Under the nose of an off-road robot hangs a folded skid plate, which takes stones and banks. It is much wider than the backbone that holds it, so its sides need stiffening.

- Skid plate: 3 mm mild steel, 516 mm wide. An upright leg 65 mm high turns by 43° into a leg 208 mm long that slopes down and back. Both lengths are on the outer face; the inside bend radius is 4 mm.
- The backbone supports only the middle 240 mm, so 138 mm overhangs on each side.
- Worst case: one wheel's share of the loaded vehicle, 1 kN, rests on the overhanging edge.
- The stiffener must not stand out in front of the plate or below it.
- Mud must not collect in closed pockets.
- Needed: 120 a year, one for each side.

The fold makes the overhang stiff only while its two legs keep their angle. At the free side nothing holds them, so I close that end with a flat rib that follows both legs behind the plate.

The rib is laser cut from 3 mm mild steel, the same stock as the plate, and welded along its edge. It reaches 28 mm back from the plate's outer face, which makes it 25 mm deep. On edge it has 3.04 × 25³ / 12, about 4000 mm⁴. A 50 mm wide strip of the plate has only 117 mm⁴, so a stone's load spreads along the edge before the plate has to bend.

The corner that lies in the fold has a 4 mm radius, to sit in the plate's inside bend. The rib ends flush with both legs. Its back is open, so mud falls out.

A flanged rib would be stiffer, but would need bends and catch dirt. The strength of the whole overhang under 1 kN remains to be tested.

The model, in CadQuery:

```python
"""Skid rib."""

from math import cos, radians, sin, tan
import cadquery as cq

SKIN = 1.9
PLATE = 3.04
PLATE_BEND = 4
NOSE_Y = -820
SKID_TOP = 389
SKID_KNEE = 324
SKID_SLOPE = 47
SKID_LENGTH = 208
SKID_RIB = 28


def skid_profile():
    y = NOSE_Y + SKIN - PLATE
    slope = radians(SKID_SLOPE)
    return [(y, SKID_TOP), (y, SKID_KNEE), (y + SKID_LENGTH * cos(slope), SKID_KNEE - SKID_LENGTH * sin(slope))]


def offset_line(points, by):
    """The skid's open line moved to its left."""
    top, knee, end = points
    slope = radians(SKID_SLOPE)
    return [
        (top[0] + by, top[1]),
        (knee[0] + by, knee[1] + by * tan(radians(90 - SKID_SLOPE) / 2)),
        (end[0] + by * sin(slope), end[1] + by * cos(slope)),
    ]


edge = skid_profile()
result = (
    cq.Workplane("XY")
    .polyline(offset_line(edge, PLATE) + offset_line(edge, SKID_RIB)[::-1])
    .close()
    .extrude(PLATE)
    .edges("|Z and <X")
    .edges("<Y")
    .fillet(PLATE_BEND)
)
```
